In a turbopump, a fixed ring of blades stands between two spinning rows and passes the gas on. Design half of that ring. The rotor is one piece and already in place, so each half slides in from the side.

Datum: pump axis, and the flat spacer face at z = 0 against which the rim is held. z points away from the pump's inlet, so the ring is drawn upside down: in the pump it lies on that face with its blades up. That spacer has a bore of 164 mm. The next one, of the same bore, clamps the rim from below in a Ø170 recess, cut to suit your thickness. The rotor rows, Ø162, end at z = +1 and begin again at z = −6; the hub between them is Ø64. The blades of the row at −6 lean at 28° and, like all the rotor's blades, rise counter-clockwise seen from +z; both rows run at 42,000 rpm.

The part sees high vacuum and 100 °C at bake-out, and carries only its own weight. Make 400 a year.

Nothing loads the ring but its weight, so thin sheet will do: 5052-H32, 0.61 mm, which folds at a radius of its own thickness without cracking. Milling 24 blades from solid would waste most of a plate.

The laser cuts 24 openings and leaves a 1.2 mm spoke beside each blade. Every blade is then folded down over a mandrel to 30°, against the lean of the rotor's blades. At the tip it reaches 4.5 mm below the datum, so 1.5 mm remains to the lower row and 1 mm to the upper.

The outside is 169.2 mm, 0.4 clear of the recess all round. The bore of 67 leaves 1.5 to the hub, and still 1.0 if both halves sit fully to one side with the gap between them closed. The openings end at the spacer's 164 mm bore, so an unbroken rim is clamped. Each half stops 0.05 short of the middle, and the pair never binds.

CAD program (build123d, mm):

```python
"""Middle stator half."""

from math import cos, radians, sin, tan
from build123d import *

STATOR_ROWS = {  # height allowed, root, blades in a half, angle
    "Outlet": (3.5, 116, 24, 20), "Middle": (5, 82, 24, 30), "Inlet": (7, 68, 20, 36)}
STATOR_D = 170
HUB_D = {"Outlet": 80, "Middle": 64, "Inlet": 50}  # under each row
HUB_GAP = 3
STATOR_T, STATOR_PLAY, STATOR_SPLIT = 0.61, 0.8, 0.05
STATOR_TIP, STATOR_SPOKE, STATOR_FOLD, STATOR_SLIT = 161, 1.2, 1.9, 0.8
CUT = Mode.SUBTRACT
UP = (Align.CENTER, Align.CENTER, Align.MIN)
HERE = [Location()]


def on(frames, places):
    """Each of the places, taken in each of the frames."""
    frames = frames if isinstance(frames, list) else [frames]
    return [f * p for f in frames for p in (places if isinstance(places, list) else [places])]


def rod(d, z0, z1, at=HERE, mode=Mode.ADD):
    with Locations(*on(at, Pos(0, 0, z0))):
        Cylinder(d / 2, z1 - z0, align=UP, mode=mode)


def bore(d, z0, z1, at=HERE):
    rod(d, z0, z1, at, CUT)


def outline_of(points):
    """A face through points (u, v), or (u, v, radius) for a rounded corner."""
    with BuildSketch() as outline:
        with BuildLine():
            Polyline(*[p[:2] for p in points], close=True)
        make_face()
        for u, v, radius in (p for p in points if len(p) == 3):
            fillet(outline.vertices().sort_by_distance((u, v, 0))[0], radius)
    return outline.face()


def prism(points, start, end, plane=Plane.XY, mode=Mode.ADD):
    extrude(plane.offset(start) * outline_of(points), end - start, dir=plane.z_dir, mode=mode)


def folded(points, t, start, end, plane):
    """Bent sheet: one face runs through the points, and the metal lies to their left."""
    line = [Vector(p) for p in points]
    ways = [(b - a).normalized() for a, b in zip(line, line[1:])]
    near, far = [], []
    for p, a, b in zip(line, [ways[0], *ways], [*ways, ways[-1]]):
        q = p + Vector(-(a + b).Y, (a + b).X) * (t / (1 + a.dot(b)))
        radii = [(), ()] if a is b else [(2 * t,), (t,)] if a.cross(b).Z > 0 else [(t,), (2 * t,)]
        near.append((p.X, p.Y, *radii[0]))
        far.append((q.X, q.Y, *radii[1]))
    prism(near + far[::-1], start, end, plane)


def stator_blade(root, pitch, angle):
    """Folded down from its spoke along x; in the flat it fills its sector but for the slit."""
    edge = [(d / 2, d / 2 * tan(radians(pitch)) - STATOR_FOLD - STATOR_SLIT) for d in (STATOR_TIP, root)]
    reach = edge[0][1] + 1
    with BuildPart() as p:
        folded([(STATOR_FOLD + reach * cos(radians(angle)), -reach * sin(radians(angle))), (STATOR_FOLD, 0), (STATOR_SPOKE, 0)], STATOR_T, root / 2, STATOR_TIP / 2, Plane.YZ)
        prism([(root / 2, -2), (STATOR_TIP / 2, -2), *edge], -2, 2, Plane(Pos(0, STATOR_FOLD) * Rot(-angle, 0, 0)), Mode.INTERSECT)
    return p.part


row = "Middle"

_, root, count, angle = STATOR_ROWS[row]
pitch, inner, outer = 180 / count, root / 2 - STATOR_SLIT, STATOR_TIP / 2 + STATOR_SLIT
spokes, blade = [Rot(0, 0, k * pitch) for k in range(count)], stator_blade(root, pitch, angle)
opening = outline_of([(inner, STATOR_SPOKE), (outer, STATOR_SPOKE), *[(x, x * tan(radians(pitch))) for x in (outer, inner)]])
with BuildPart() as p:
    rod(STATOR_D - STATOR_PLAY, -STATOR_T, 0)
    bore(HUB_D[row] + HUB_GAP, -STATOR_T, 0)
    split(bisect_by=Plane((0, STATOR_SPLIT, 0), z_dir=(0, 1, 0)))
    extrude([spoke * opening for spoke in spokes], STATOR_T, dir=(0, 0, -1), mode=CUT)
    add([spoke * blade for spoke in spokes])

result = p.part
```
